School classes want to measure how far their robot car has driven. A disc turning with each wheel will break the light beam of a fork-shaped reader that they add themselves.

- The tyre is 66 mm across. One count may stand for 15 mm of travel at most.
- The shaft end is a 5.4 mm round with two flats 3.7 mm apart, moulded with 0.6 degrees of draft from a shoulder 10 mm from the gearbox's middle to its end at 18.5 mm. The disc's side that faces the gearbox must be 15.0 mm from that middle.
- A deck lies 13 mm below the shaft's axis, another 17 mm above it.
- The disc is pushed on by hand, carries no load but its own weight, and must not slip or fall off.
- It has to block light.
- 80,000 discs a year.

A turn of the wheel is 207 mm, so 14 slots would just do. I use 20, which gives 10.4 mm a count. They are 3.6 mm long and 1.3 wide, on a radius of 9.3 mm, where the pitch is 2.9 mm and the bars between them are 1.6 mm wide.

The disc is 25 mm across, so it clears the lower deck by 0.5 mm. It is 2.6 mm thick, mainly to give the socket some length on the shaft. Black ABS blocks the light, and a flat disc with straight slots needs only a simple two-part mould.

Five millimetres past its shoulder the shaft has lost 0.1 mm to draft. I make the socket smaller to match, with 0.02 mm of interference, and put a small rib on each flat that crushes as the disc goes on. The ribs hold it despite moulding tolerances.

The model, in build123d:

```python
"""Encoder disc. z = 0 is its side away from the gearbox, 17.6 mm from the gearbox's middle; z points to the gearbox."""

from math import radians, tan
from build123d import *

CROSS_Y = 20.7
DRAFT = 0.6
LEAN = tan(radians(DRAFT))
DRIVE_Y = 37
SHAFT_D = 5.4
SHAFT_FLATS = 3.7
SHAFT_SHOULDER = 10
SNUG, BITE = 0.02, 0.2  # interference of the socket, and what its two ribs together add to it
CRUSH_RIB_W = 0.8
DISC_D, DISC_T, DISC_SLOTS, DISC_SLOT_R, DISC_SLOT = 25, 2.6, 20, 9.3, (3.6, 1.3)


def double_d(diameter, flats):
    with BuildSketch(mode=Mode.PRIVATE) as outline:
        Circle(diameter / 2)
        Rectangle(flats, 2 * diameter, mode=Mode.INTERSECT)
    return outline.sketch


def shaft_socket(less):
    """Socket for the TT shaft, with a crush rib on each flat."""
    flat = (SHAFT_FLATS - less) / 2
    with BuildSketch(mode=Mode.PRIVATE) as socket:
        add(double_d(SHAFT_D - less, 2 * flat))
        with PolarLocations(flat, 2):
            Polygon((0, -CRUSH_RIB_W / 2), (0, CRUSH_RIB_W / 2), (-BITE / 2, CRUSH_RIB_W / 4), (-BITE / 2, -CRUSH_RIB_W / 4), align=None, mode=Mode.SUBTRACT)
    return socket.sketch


less = SNUG + 2 * LEAN * (DRIVE_Y - CROSS_Y - DISC_T / 2 - SHAFT_SHOULDER)
with BuildPart() as disc:
    with BuildSketch():
        Circle(DISC_D / 2)
        with PolarLocations(DISC_SLOT_R, DISC_SLOTS):
            Rectangle(*DISC_SLOT, mode=Mode.SUBTRACT)
        add(shaft_socket(less), mode=Mode.SUBTRACT)
    extrude(amount=DISC_T)

result = disc.part
```
